The back wall of an air shower's pressure chamber is a flat steel sheet, 1.2 mm thick, 698 mm wide inside and 890 mm high. It needs stiffening from inside, because only 10 mm is free behind it. Two stiffeners stand upright, 115 mm either side of the wall's middle; please design one.

With a loaded filter, the air pushes the wall outward with 2 x 160 = 320 Pa.

Heights are from the chamber's floor, depths from the wall's inner face. Opposite the wall is the filter's seat, which leans toward it: the clear depth is 146 mm at the floor and shrinks by 0.14 mm for each millimetre of height. Air rises between the two. Keep the lowest 75 mm free, because a 132 mm deep collar on the floor swings up there when the fan is serviced.

The air is dusty and at room temperature, and the chamber's inside isn't painted. At two a cabin, we need 600 a year.

An angle is enough: one leg lies on the wall for spot welds, the other stands into the chamber and gives the stiffness. Upright, it runs along the air stream. It is cut and folded from 1.2 mm galvanised steel, the same thickness as the wall, which suits spot welding and needs no paint.

The welded leg is 20 mm wide and the standing leg 25 mm. Each rib backs a strip about 232 mm wide, so 320 Pa loads it with 0.074 N/mm. Over its 730 mm length, with a second moment of about 3400 mm⁴, it bows roughly 0.4 mm between its ends, against 10 mm free behind the wall.

The length comes from both ends. It starts 80 mm above the floor, where the collar swings clear beneath it. It stops at 810 mm, where the leaning seat leaves 32 mm of depth and so 7 mm past the rib. Above about 860 mm it would hit the seat.

CAD program (CadQuery, mm):

```python
"""Plenum rib. Its length, x, stands upright in the chamber: x = 0 is its middle, 445 mm above the floor, and z = 0 is the wall's inner face."""

import cadquery as cq

T = 1.2
FLANGE = 20  # spot-welded laps
PLENUM_RIB = (730, 25)


def angle_bar(length, height, t=T):
    """An angle along x, with its foot on z = 0 and its heel on the axis."""
    return (
        cq.Workplane("YZ")
        .moveTo(-FLANGE, 0)
        .lineTo(-2 * t, 0)
        .tangentArcPoint((0, 2 * t), relative=False)
        .lineTo(0, height)
        .lineTo(-t, height)
        .lineTo(-t, 2 * t)
        .tangentArcPoint((-2 * t, t), relative=False)
        .lineTo(-FLANGE, t)
        .close()
        .extrude(length / 2, both=True)
    )


result = angle_bar(*PLENUM_RIB)
```
